- Small half of a compound gear in a micro servo. It carries a 32-tooth wheel and drives another wheel at 1/2.64 of its speed. 6,000 are needed a year.
- Axle: hardened stem, Ø2.085, with an R0.4 fillet at its upper end.
- Heights from the bush face below (mm): carried wheel 0.10 to 1.15; driven wheel 1.37 to 3.37; underside of a rotating gear at 3.58, which can drop by 0.05.
- Driven wheel: 29 teeth, tip Ø8.48, profile shift −1.35, centres 5.8.
- Torque: 0.2 N·m at stall, in both directions, passed from the carried wheel, which is a separate piece. Greased.
- Shop limits: finest hob module 0.3, 25°; no grinding of bores under 3 mm.

Eleven teeth give the ratio. With a profile shift of 0.7 their root is 2.97 across, which leaves a rim of 0.435 over the 2.1 bore, and less at its countersunk end. That is thin for 0.2 N·m, so the piece is 16MnCr5, hobbed and case-hardened.

The same teeth also hold the carried wheel. Over its 1.05 thickness they are ground down to stubs of 3.71, and the full teeth above form a shoulder. The stubs turn the wheel by shape, so the press fit only has to keep it in place.

The full teeth are 2.28 long and overlap the driven wheel at both ends. Plain Ø2.9 hubs at the ends keep tooth corners off the neighbours. The length of 3.48 leaves 0.05 even when the gear above has dropped. A 0.3 countersink makes room for the stem's fillet while the gear stands on its bush. The bore is sized before hardening and lapped afterwards, as it can't be ground.

CAD program (FreeCAD, mm):

```python
"""Pinion B. Its lower end is at z = 0, which lies 0.05 above the bush face in the brief's heights."""

import FreeCAD as App
import Part
from FreeCAD import Vector
from math import acos, cos, pi, radians, sin, tan

MODULE, PRESSURE_ANGLE = 0.3, 25
THINNING = 0.005
TEETH, SHIFT, TIP_D = 11, 0.7, 4.2
SEAT_GRIP = 0.01
LENGTH, BORE, MOUTH = 3.48, 2.1, 0.3
HUB_D, SEAT_D = 2.9, 3.7
WHEEL_Z, FACE = 0.05, 1.05
HUB_L = 0.1
ROOT_D = MODULE * (TEETH - 2.5 + 2 * SHIFT)


def polar(r, angle):
    return Vector(r * cos(angle), r * sin(angle), 0)


def tooth_outline(tip_d):
    """Involute teeth between two diameters, the first one on +x."""
    tip, root = tip_d / 2, ROOT_D / 2
    alpha, pitch = radians(PRESSURE_ANGLE), 2 * pi / TEETH
    base = MODULE * TEETH / 2 * cos(alpha)
    at_base = (pi / 2 + 2 * SHIFT * tan(alpha) - THINNING / MODULE) / TEETH + tan(alpha) - alpha
    start = max(root, base)

    def flank(r, side, tooth):
        roll = acos(min(base / r, 1))
        return polar(r, tooth * pitch + side * (at_base - tan(roll) + roll))

    edges = []
    for k in range(TEETH):
        if root < start:
            edges.append(Part.LineSegment(flank(root, -1, k), flank(start, -1, k)).toShape())
        edges.append(Part.Arc(*[flank(r, -1, k) for r in (start, (start + tip) / 2, tip)]).toShape())
        edges.append(Part.Arc(flank(tip, -1, k), polar(tip, k * pitch), flank(tip, 1, k)).toShape())
        edges.append(Part.Arc(*[flank(r, 1, k) for r in (tip, (start + tip) / 2, start)]).toShape())
        if root < start:
            edges.append(Part.LineSegment(flank(start, 1, k), flank(root, 1, k)).toShape())
        edges.append(Part.Arc(flank(root, 1, k), polar(root, (k + 0.5) * pitch), flank(root, -1, k + 1)).toShape())
    return Part.Face(Part.Wire(edges))


shoulder = WHEEL_Z + FACE

teeth = tooth_outline(TIP_D).translated(Vector(0, 0, shoulder))
teeth = teeth.extrude(Vector(0, 0, LENGTH - HUB_L - shoulder))
seat = tooth_outline(SEAT_D + SEAT_GRIP).translated(Vector(0, 0, WHEEL_Z))
seat = seat.extrude(Vector(0, 0, FACE))
hub = Part.makeCylinder(HUB_D / 2, LENGTH)
part = teeth.fuse(seat).removeSplitter().fuse(hub).removeSplitter()

bore = Part.makeCylinder(BORE / 2, LENGTH)
mouth = Part.makeCone(BORE / 2, BORE / 2 + MOUTH, MOUTH, Vector(0, 0, LENGTH - MOUTH))

result = part.cut(bore).cut(mouth).removeSplitter()
Part.show(result)
```
